- Seals the dust inlet between a robot vacuum and its pull-out bin.
- The passage is 56 mm wide and 15 mm high, with 3 mm corners; the seal must not narrow it.
- It is fixed to the robot in a shallow recess of 62.6 x 21.6 mm with 6.3 mm corners, round the passage.
- The bin's flat face comes straight at the seat and is parallel to it. The gap is 1.8 mm with the bin pushed home, and up to 2.0 mm once the bin has settled back on its latch.
- The seal must not hold the bin off its latch.
- Up to 13 kPa of vacuum inside; fine dust. The bin is taken out after most runs.
- 200,000 a year.

The gap varies by 0.2 mm, a ninth of its smallest value. A solid rubber ring that still sealed at 2.0 mm would push hard at 1.8 mm and keep the latch from closing. Soft foam takes the difference with little force.

It is 3 mm thick, so it is squeezed by 40% with the bin pushed home and by 33% at the widest gap. The second figure is the weaker one; leakage there is to be tested.

The frame is 3 mm wide all round: 56 x 15 mm inside and 62 x 21 mm outside. That fills the recess with 0.3 mm to spare, and the recess keeps the foam from shifting as the bin comes and goes. The corners are 3 mm inside and 6 mm outside, so the width stays even.

A steel-rule die cuts it from self-adhesive sheet in one stroke.

The part in FreeCAD (millimetres):

```python
"""Inlet seal."""

import FreeCAD as App
import Part
from FreeCAD import Vector

NECK_Y = 28
NECK_Z = (21, 36)
INLET_SEAL_W = 3
INLET_SEAL_T = 3


def brick(x, y, r, thickness):
    box = Part.makeBox(x, y, thickness, Vector(-x / 2, -y / 2, 0))
    uprights = [e for e in box.Edges if e.BoundBox.ZLength > thickness / 2]
    return box.makeFillet(r, uprights)


height = NECK_Z[1] - NECK_Z[0]

outer = brick(2 * (NECK_Y + INLET_SEAL_W), height + 2 * INLET_SEAL_W, 3 + INLET_SEAL_W, INLET_SEAL_T)
inner = brick(2 * NECK_Y, height, 3, INLET_SEAL_T)

result = outer.cut(inner)
Part.show(result)
```
